An underwater lamp has a rear stud with an M24 × 1 thread, which passes through a 5 mm carrier plate and stands 9 mm out behind it. This part clamps the lamp to that plate. The plate's hole is Ø24.3 and its eye Ø35, and the part shouldn't stand out beyond that eye. A cable gland with an 11 mm hexagon sits in the middle of the stud's end and must stay reachable. Lamp and plate are black-anodised aluminium, in fresh water up to 40 °C. The lamp is light, but thrusters shake it for hours, and a loose lamp would be lost in the tank. It must come off with a common spanner. Twenty a year are wanted.

Shaking, rather than load, is what this nut must survive. A standard M24 nut is steel and 36 mm across flats, wider than the eye, so this one is turned from 6061 and black anodised like the lamp. Both threads are then of one metal.

It is Ø32 and 9 mm long, which fills the stud flush and leaves the gland free. The wall round the thread is 4 mm. Two flats, 30 mm apart, are cut 5 mm in from the rear, where a spanner reaches them. The chamfer of the rim leaves them 4 mm long. They leave 3 mm of wall.

A radial M3 set screw locks the nut on the stud. It sits on the round side, a quarter turn from the flats, where the full 4 mm wall hides a 4 mm screw. The rear rim has a 2 mm chamfer. The clamping face keeps a ring about 3.5 mm wide on the plate.

CAD program (build123d, mm):

```python
"""Lamp nut. Its rear end lies on z = 0, and its clamping face, which meets the plate, on z = 9."""

import math
from build123d import *

LAMP_NUT_D = 32
LAMP_NUT_L = 9
LAMP_STUD_D = 24
UP = (Align.CENTER, Align.CENTER, Align.MIN)
DOWN = (Align.CENTER, Align.CENTER, Align.MAX)


def radial(r, z):
    """On the x axis at that radius and height, with z outward."""
    return Pos(r, 0, z) * Rot(0, 90, 0)


def chamfered(profile):
    """A closed outline of (r, z) in which a third number chamfers that corner."""
    points = []
    for before, corner, after in zip(profile[-1:] + profile, profile, profile[1:] + profile):
        if len(corner) == 2:
            points.append(corner)
            continue
        for r, z, *_ in (before, after):
            share = corner[2] / math.hypot(r - corner[0], z - corner[1])
            points.append((corner[0] + share * (r - corner[0]), corner[1] + share * (z - corner[1])))
    return points


def half_section(profile):
    with BuildSketch(Plane.XZ) as section:
        Polygon(*chamfered(profile), align=None)
    return section.sketch


def holes(places, d, depth):
    """Holes that run down the z axis of each place."""
    with Locations(*places):
        Cylinder(d / 2, depth, align=DOWN, mode=Mode.SUBTRACT)


LAMP_NUT_FLATS, LAMP_NUT_FLAT_L = 30, 5
LAMP_NUT = [(LAMP_STUD_D / 2, 0), (LAMP_NUT_D / 2, 0, 2), (LAMP_NUT_D / 2, LAMP_NUT_L, 0.4), (LAMP_STUD_D / 2, LAMP_NUT_L)]
NUT_SCREW = Rot(0, 0, 90) * radial(LAMP_NUT_D / 2, LAMP_NUT_L / 2 + 0.5)

with BuildPart() as nut:
    revolve(half_section(LAMP_NUT), Axis.Z)
    with PolarLocations(LAMP_NUT_FLATS / 2 + 1, 2):
        Box(2, LAMP_NUT_D, LAMP_NUT_FLAT_L, align=UP, mode=Mode.SUBTRACT)
    holes([NUT_SCREW], 3, LAMP_NUT_D / 2)

result = nut.part
```
